- Top plate of the tilting cradle under a positioner's turntable.
- Datum: the turntable's axis, at the deck's underside; x, y in mm.
- Bearing housing: 146 mm round, welded in at (0, 0).
- Two upright sectors, 25 mm thick, welded below at y = ±74 to ±99, from x = -272 to 103.
- Worm reducer below at (-192, -261): 172 mm flange, 90 mm pilot, four M10 on 140 mm. Its shaft must stand parallel to the turntable's axis.
- Contact holder: 56 mm body through (-172, 0), two M6 at y = ±38.
- Guard on top: M6 at (85, 85), (85, -85), (-225, 85), (-255, -120).
- End stops: lugs at y = ±102 to ±114 meet the underside at x = 48 to 93 and -265 to -222.
- Loads: 37 kN in the plate's plane from the housing; 7.5 kN sideways on the reducer's shaft, 45 mm above its seat.
- 40 a year.

The deck has to hold a housing, a gear reducer and two sectors in fixed places, so one thick plate does it: S355, 20 mm, laser-cut. The housing's 37 kN spreads over 146 × 20 mm of edge, 13 MPa. The thickness mainly keeps the reducer's seat from tipping under 7.5 kN × 45 mm = 340 N·m, and gives the M10 screws a deep thread.

The outline follows its neighbours. It reaches y = 115 on one side and at least as far on the other, so that the stop lugs land on almost their full width. An arm runs out to y = -352 round the reducer, and the corner between them is cut away. Corners are rounded to 25 mm.

The holes for the housing and the contact holder are 0.4 mm over size.

Welding warps a plate, and the reducer's shaft has to stand parallel to the turntable's axis. Its seat is therefore spot-faced after welding, 176 mm across and 2 mm deep, and the 90 mm pilot is bored in the same set-up.

The model, in CadQuery:

```python
"""Deck."""

import math
import cadquery as cq

TILT_X = -102
DECK_T = 20
DECK_OUTLINE = [(110, 115), (-290, 115), (-290, -352), (-95, -352), (-60, -200), (110, -115)]
HOUSING_D = 146
BRUSH_X = -172
HOLDER_D = 56
HOLDER_PCD = 76
GEAR_M = 4
GEAR_TEETH = 144
TURN_PINION_TEETH = 18
PAN_SCREWS = [(85, 85), (85, -85), (-225, 85), (-255, -120)]
TURN_WORM_CD = 90
TURN_BOX_PCD = 140
TURN_BOX_PILOT = 90
SPOT_FACE_D = 176
SPOT_FACE_DEPTH = 2
WELD_GAP = 0.4  # a laser-cut hole over the round piece in it: the housing, welded, and the contact holder, screwed
EDGE_BREAK = 0.5


def sin(a):
    return math.sin(math.radians(a))


def cos(a):
    return math.cos(math.radians(a))


def polar(r, a, about=(0, 0)):
    return about[0] + r * cos(a), about[1] + r * sin(a)


def circle_of(d, count, start=45, about=(0, 0)):
    return [polar(d / 2, start + 360 * k / count, about) for k in range(count)]


GEAR_CD = GEAR_M * (GEAR_TEETH + TURN_PINION_TEETH) / 2
TURN_PINION = (TILT_X - TURN_WORM_CD, -math.sqrt(GEAR_CD ** 2 - (TILT_X - TURN_WORM_CD) ** 2))
TURN_BOX_SCREWS = circle_of(TURN_BOX_PCD, 4, about=TURN_PINION)
HOLDER_SCREWS = circle_of(HOLDER_PCD, 2, 90)
DECK_TAPS = {10: TURN_BOX_SCREWS, 6: PAN_SCREWS + [(BRUSH_X + x, y) for x, y in HOLDER_SCREWS]}


deck = (
    cq.Workplane("XY")
    .polyline(DECK_OUTLINE)
    .close()
    .extrude(DECK_T)
    .edges("|Z")
    .fillet(25)
    .faces("<Z or >Z")
    .edges()
    .chamfer(EDGE_BREAK)
    .faces(">Z")
    .workplane(origin=(0, 0, DECK_T))
    .pushPoints([(0, 0)])
    .hole(HOUSING_D + WELD_GAP)
    .pushPoints([(BRUSH_X, 0)])
    .hole(HOLDER_D + WELD_GAP)
    .pushPoints([TURN_PINION])
    .hole(TURN_BOX_PILOT)
)

spot_face = cq.Workplane("XY").pushPoints([TURN_PINION]).circle(SPOT_FACE_D / 2).extrude(SPOT_FACE_DEPTH)
deck = deck.cut(spot_face)

for d, places in DECK_TAPS.items():
    deck = deck.pushPoints(places).hole(d)

result = deck
```
